A pool robot's front wheel drives the track and also passes power to a brush. The same piece serves left and right. Distances are outward from the thrust face on its bushing.

- Bushing: 28.6 mm across at 0, 27.9 mm at 34 mm. A retaining disc, 46 mm across, has its face at 34.6 mm.
- Two gears of 12 teeth, module 2.5, 20°, shifted outward by 0.3 module, have their axes 40 mm from the wheel's. They occupy 1.3 to 17.3 mm, their screw heads reach 21 mm, and they come in from inboard. One drives with up to 3.6 N m, the other turns the brush.
- The driver must turn 44/12 times as fast as the wheel.
- Track: 44 of its inner teeth go round on a pitch radius of 68.5 mm. The band is 3 mm thick; the teeth are 4.5 mm high and run from 1.3 to 31.3 mm.
- Sandy water, no grease, 30 rpm.
- 80,000 pieces a year.

With both gears 40 mm from the axis and a ratio of 44 to 12, the wheel carries an internal ring of 44 teeth. One ring serves driver and brush. At 3.6 N m the tooth force is 3.6/0.015 = 240 N, about 15 MPa on 16 mm of face, which suits acetal. It also runs on the bushing without grease.

The track needs 44 teeth outside as well. Because the counts match, each gap outside lies behind a gear tooth inside. A groove in every gap cores out that thick spot, and the injection-moulded rim keeps even walls.

The gears come in from inboard, so all spokes lie at the outer end: a 2.5 mm web with four windows that let sand out. Two ribs on each spoke, 8 mm deep, stop about 3 mm short of the gears' screw heads.

The hub is as long as the wheel, 34 mm, to resist tilting under the track's pull. Its bore is 28.3 mm at the outer end and widens inward, which leaves play for grit.

The model, in build123d:

```python
"""Front wheel. Its axis is z, which points outward; the bushing's thrust face lies at z = 165.7."""

from math import acos, cos, degrees, pi, radians, sin, tan
from build123d import *

WALL = 2.5
DRAFT = 0.6
PLAY = 0.3  # round everything that runs wet, for grit
SIDES = (-1, 1)
TOP = Plane.XY


def slope(angle):
    return tan(radians(angle))


def polar(r, angle, centre=(0, 0)):
    return centre[0] + r * cos(radians(angle)), centre[1] + r * sin(radians(angle))


def rect(u0, u1, v0, v1, r=0):
    (u0, u1), (v0, v1) = sorted((u0, u1)), sorted((v0, v1))
    return [(u0, v0, r), (u1, v0, r), (u1, v1, r), (u0, v1, r)]


def inset(corners, by):
    """Corners (u, v, radius) moved inward by one distance, or by one for each edge."""
    n = len(corners)
    by = by if isinstance(by, list) else [by] * n
    at = [Vector(*p[:2]) for p in corners]
    way = 1 if sum(at[k - 1].cross(at[k]).Z for k in range(n)) > 0 else -1
    out = []
    for k, p in enumerate(corners):
        a, b = (at[k] - at[k - 1]).normalized(), (at[(k + 1) % n] - at[k]).normalized()
        turn = a.cross(b).Z
        move = (b * by[k - 1] - a * by[k]) * (way / turn) if abs(turn) > 1e-6 else Vector(-a.Y, a.X) * (way * by[k])
        r = p[2] if len(p) > 2 else 0
        out.append((p[0] + move.X, p[1] + move.Y, r and max(r - (by[k] + by[k - 1]) / 2 * (1 if turn * way > 0 else -1), 0.3)))
    return out


def outline(corners, h=0):
    """A closed wire at height h through corners (u, v, radius)."""
    at, ends = [Vector(p[0], p[1], h) for p in corners], []
    for k, p in enumerate(corners):
        a, b = (at[k - 1] - at[k]).normalized(), (at[(k + 1) % len(at)] - at[k]).normalized()
        r, half = p[2] if len(p) > 2 else 0, radians(a.get_angle(b)) / 2
        ends.append((at[k] + a * (r / tan(half)), at[k] + (a + b).normalized() * (r / sin(half) - r), at[k] + b * (r / tan(half))) if r else (at[k],))
    edges = []
    for k, end in enumerate(ends):
        edges += [Edge.make_three_point_arc(*end)] if len(end) > 1 else []
        edges.append(Edge.make_line(end[-1], ends[(k + 1) % len(ends)][0]))
    return Wire(edges)


def stack(corners, *levels, on=TOP, lean=0):
    """A ruled loft of one outline through levels (height, inset); with lean, it is drawn aslant."""
    return on * Solid.make_loft([Pos(0, lean * h) * outline(inset(corners, by), h) for h, by in levels], ruled=True)


def prism(corners, h0, h1, draft=DRAFT, on=TOP, less=0):
    """The outline at h0, drawn to h1; it narrows by the draft."""
    if not draft:
        return on * Solid.extrude(Face(outline(inset(corners, less), h0)), (0, 0, h1 - h0))
    return stack(corners, (h0, less), (h1, less + abs(h1 - h0) * slope(draft)), on=on)


def turned(profile, at=(0, 0), on=TOP):
    """A profile (r, height, radius) revolved about the plane's normal."""
    return on * (Pos(*at) * Solid.revolve(Plane.XZ * Face(outline(profile)), 360, Axis.Z))


def peg(d, h0, h1, at=(0, 0), draft=DRAFT, on=TOP):
    """A round of diameter d at h0 that narrows toward h1: a boss, or the pin that cores a hole."""
    return turned([(0, h0), (d / 2, h0), (d / 2 - abs(h1 - h0) * slope(draft), h1), (0, h1)], at, on)


def rod(d, h0, h1, at=(0, 0), on=TOP):
    return peg(d, h0, h1, at, 0, on)


def spur(module, teeth, h0, h1, tip, root, shift=0, backlash=0.3, draft=DRAFT):
    """Involute teeth of 20 degrees, one of them on +x, full at h0 and drafted toward h1."""
    pitch = module * teeth / 2
    base = pitch * cos(radians(20))

    def section(h, less):
        def half(r):
            roll = acos(base / max(r, base))
            return degrees((module * (pi / 2 + 2 * shift * slope(20)) - backlash) / 2 / pitch + slope(20) - radians(20) - tan(roll) + roll - 1.1 * less / r)

        radii, edges = (root - less, (root + tip) / 2 - less, tip - less), []
        for k in range(teeth):
            a = 360 * k / teeth
            rise, fall = ([(*polar(r, a + s * half(r)), h) for r in radii] for s in SIDES)
            following = (*polar(radii[0], a + 360 / teeth - half(radii[0])), h)
            edges += [Edge.make_three_point_arc(*rise), Edge.make_line(rise[2], fall[2]), Edge.make_three_point_arc(*fall[::-1]),
                      Edge.make_line(fall[0], following)]
        return Wire(edges)

    return Solid.make_loft([section(h0, 0), section(h1, abs(h1 - h0) * slope(draft))], ruled=True)


def cut(*shapes):
    """Takes the shapes out of the piece being built."""
    add(list(shapes), clean=False, mode=Mode.SUBTRACT)


def join(*shapes):
    """Adds the shapes to the piece being built."""
    add(list(shapes), clean=False)


TRACK_R, LUG, BAND, COG = 73, 3, 3, 4.5  # over the lugs at the front wheel; lug, band and inner tooth heights
TRACK_Z = (167, 203.5)
FRONT_TEETH = 44
FRONT_R = TRACK_R - LUG - BAND / 2  # pitch radii
WHEEL_Z = (166, 200)
MODULE = 2.5
RING_TEETH = 44
SHIFT = 0.3
BUSH_D = 28


def sprocket(pitch_r, teeth, top, phase, groove=0):
    """The toothed rim that drives the track, flush with its inner edge; a groove in each gap cores out the gear tooth behind it."""
    tip, root = pitch_r - BAND / 2 - 0.15, pitch_r - BAND / 2 - COG - 0.7
    flanks = [(root, -1.4), (tip, -1.1), (tip, 1.1), (root, 1.4)]
    flanks += [(root - groove, pi * (root - groove) / teeth + s * 0.6) for s in SIDES] if groove else []
    return prism([polar(r, 360 * (k + phase) / teeth + degrees(w / r)) for k in range(teeth) for r, w in flanks], top, TRACK_Z[0])


inner, outer = WHEEL_Z
web, rim = outer - WALL, FRONT_R - BAND / 2 - 0.15
pitch, hub = MODULE * RING_TEETH / 2, BUSH_D / 2 + PLAY / 2
with BuildPart() as wheel:
    join(sprocket(FRONT_R, FRONT_TEETH, web, 0, 3), rod(2 * rim, web, outer))
    cut(spur(MODULE, RING_TEETH, inner, web, pitch + MODULE * (1.2 + SHIFT), pitch - 1.2, SHIFT, -0.75))
    join(peg(BUSH_D + 6, web, inner))
    rib = prism(rect(hub + 1, pitch - 5, -0.9, 0.9), web, web - 8)
    join(*(Rot(0, 0, a + b) * rib for a in range(0, 360, 90) for b in (-9, 9)))
    join(*(Rot(0, 0, a) * prism(rect(25, 52, -1.6, 1.6, 1.5), outer - 1, outer + 1.5, 2) for a in range(0, 360, 90)))
    window = prism([(24, 0, 9), (48, -19, 3), (53, 0, 45), (48, 19, 3)], web, outer, 0)
    cut(*(Rot(0, 0, a) * window for a in range(45, 360, 90)))
    cut(turned([(0, inner), (hub + 0.9, inner), (hub + 0.35, inner + 0.6), (hub, outer), (0, outer)]))

result = wheel.part
```
